- In each end of a cart wheel's roller, something must pass the roller's end thrust from its bearing to the wheel's side plate, and give the lip seal a surface to run on.
- Datum: the side plate's face, measured inward. The bearing's end face lies at 6.15 mm; bearing and seal turn with the roller.
- The roller stands at 45° to the side plate, so on one side that face ends in a straight edge, 6.7 mm from the sleeve's axis. Beyond it nothing backs this part.
- It sits on a fixed, ground sleeve of 20 mm.
- Seal: for a 24 mm land, from 1.5 to 5.5 mm. It is already in place when this part goes in.
- Thrust up to 6 kN.
- The roller must turn freely, without end load when idle.
- Close to a wet floor; water may not creep along the sleeve.
- Yearly number: 1,280.

The seal runs on this ring right beside a wet floor, and rust would soon cut its lip. That decides for stainless steel; 303 turns easily, and tube leaves little to remove.

It is 24 mm outside for the seal and 6 long. That covers the seal's full width and leaves 0.15 mm to the bearing, so the roller turns free. The bore of 20.05 slides on the sleeve; a retaining compound fills the gap, holds the ring still and stops water there.

The outer edge on the bearing's side has a 0.3 mm chamfer, because it enters the seal first. The narrower face still has about 114 mm², so 6 kN presses with some 53 MPa. The other face has 137 mm², but the side plate backs only about 97 of them. There it is some 62 MPa on average and, as the support lies to one side, about 145 at the plate's edge. 303 yields at 190 or more, so it holds. It needs no coating.

CAD program (CadQuery, mm):

```python
"""Roller spacer."""

import cadquery as cq

SPACER_D = 24
SPACER_BORE = 20.05
SPACER_L = 6
RACE_LEAD_IN = 0.3

result = (
    cq.Workplane("XY")
    .circle(SPACER_D / 2)
    .extrude(SPACER_L)
    .faces(">Z")
    .edges()
    .chamfer(RACE_LEAD_IN)
    .cut(cq.Workplane("XY").circle(SPACER_BORE / 2).extrude(SPACER_L))
)
```
